Steel pins of 3 mm diameter slide in single file down an open groove that falls at 20°. They need a lid that keeps them in, senses a full queue and helps them along with air.

Distances run up the slope from the groove piece's lower end:

- The groove piece is 20 mm wide. Its groove is 3.4 mm wide and 3.7 mm deep, on the middle line.
- M3 threads lie 6 mm either side of the middle, at 28 and 106 mm.
- A separator stands at the lower end; don't touch it. A shaking bowl needs the lid to stop by 130 mm.
- The queue sensor, M5 × 0.5, has a range of 1.5 mm and looks at the pins at 94 mm. There the groove piece has a round recess, 10 mm across and 2 mm deep, which keeps its own metal out of the sensor's range.
- Air comes through an M5 fitting. It must push downhill and get out again before the separator.
- 20 a year.

The lid carries a sensor and an air fitting, so it needs thread depth. I make it a 10 mm bar of 6061, 20 mm wide. It runs from 0.5 to 124 mm, clear of both neighbours.

A 3 mm pin in a 3.7 mm groove lies 0.7 mm under the lid. With the sensor's face flush with the underside, the pin is well inside the 1.5 mm range.

The air port sits at 118 mm. From its bottom a 1.5 mm jet slants 30° to the groove and comes out pointing downhill. Seven vents of 2.5 mm, 13 mm apart, let the air out between there and the separator. They are narrower than a pin, so none can lift into them.

It is milled from flat on both sides. The slanted jet needs a drilling jig, which is the price of having no separate nozzle. Anodising protects it.

The part in CadQuery (millimetres):

```python
"""Track cover: the lid on the groove piece, here called the track.

y runs up the slope, and the groove piece's lower end lies at y = 22; the lid's underside is at z = 2.
"""

import math
import cadquery as cq

PITCH = {3: 0.5, 4: 0.7, 5: 0.8, 6: 1, 8: 1.25, 16: 2}
TAP_DRILL = {3: 2.5, 4: 3.3, 5: 4.2, 6: 5, 8: 6.8, 16: 14}
CLEARANCE = {3: 3.4, 4: 4.5, 5: 5.5, 6: 6.6, 8: 9}
DRILL_POINT = 118

BODY_Y = (-28, 22)
TRACK_W = 20
TRACK_Z = (-10, 2)
TRACK_SCREWS = 6
TRACK_COVER_Y, TRACK_COVER_T = (BODY_Y[1] + 0.5, 146), 10
TRACK_COVER_SCREWS = [(x, y) for x in (-TRACK_SCREWS, TRACK_SCREWS) for y in (50, 128)]
QUEUE_SENSOR_Y = 116
JET_Y, JET_D, JET_ANGLE, JET_L = 140, 1.5, 30, 10  # the track is coated with PTFE, on which pins slide from 9 degrees; a steady jet hurries them
VENT_D, VENT_Y, VENT_PITCH, VENT_COUNT = 2.5, 28, 13, 7  # the jet's air leaves downhill, through the cover

top = TRACK_Z[1] + TRACK_COVER_T


def tapped(point, m, depth):
    """Blind: drilled three pitches deeper than the thread."""
    r = TAP_DRILL[m] / 2
    drilled = depth + 3 * PITCH[m]
    tip = drilled + r / math.tan(math.radians(DRILL_POINT / 2))
    return (
        cq.Workplane("XZ", origin=point)
        .polyline([(0, 0), (m / 2, 0), (m / 2, -depth), (r, -depth), (r, -drilled), (0, -tip)])
        .close()
        .revolve(360, (0, 0), (0, 1))
    )


cover = (
    cq.Workplane("XY", origin=(0, TRACK_COVER_Y[0], TRACK_Z[1]))
    .box(TRACK_W, TRACK_COVER_Y[1] - TRACK_COVER_Y[0], TRACK_COVER_T, centered=(True, False, False))
)

# Through holes: screws, vents and the queue sensor's M5 thread
cover = (
    cover.copyWorkplane(cq.Workplane("XY", origin=(0, 0, top)))
    .pushPoints(TRACK_COVER_SCREWS)
    .hole(CLEARANCE[3])
)
cover = (
    cover.copyWorkplane(cq.Workplane("XY", origin=(0, 0, top)))
    .pushPoints([(0, VENT_Y + k * VENT_PITCH) for k in range(VENT_COUNT)])
    .hole(VENT_D)
)
cover = (
    cover.copyWorkplane(cq.Workplane("XY", origin=(0, 0, top)))
    .pushPoints([(0, QUEUE_SENSOR_Y)])
    .hole(5)
)

# The jet: a tapped port, and a slanting hole from it that blows downhill
jet_port = tapped((0, JET_Y, top), 5, 4)
jet_way = (0, -math.cos(math.radians(JET_ANGLE)), -math.sin(math.radians(JET_ANGLE)))
jet_hole = (
    cq.Workplane(cq.Plane(origin=(0, JET_Y, TRACK_Z[1] + 4), xDir=(1, 0, 0), normal=jet_way))
    .circle(JET_D / 2)
    .extrude(JET_L)
)

result = cover.cut(jet_port).cut(jet_hole)
```
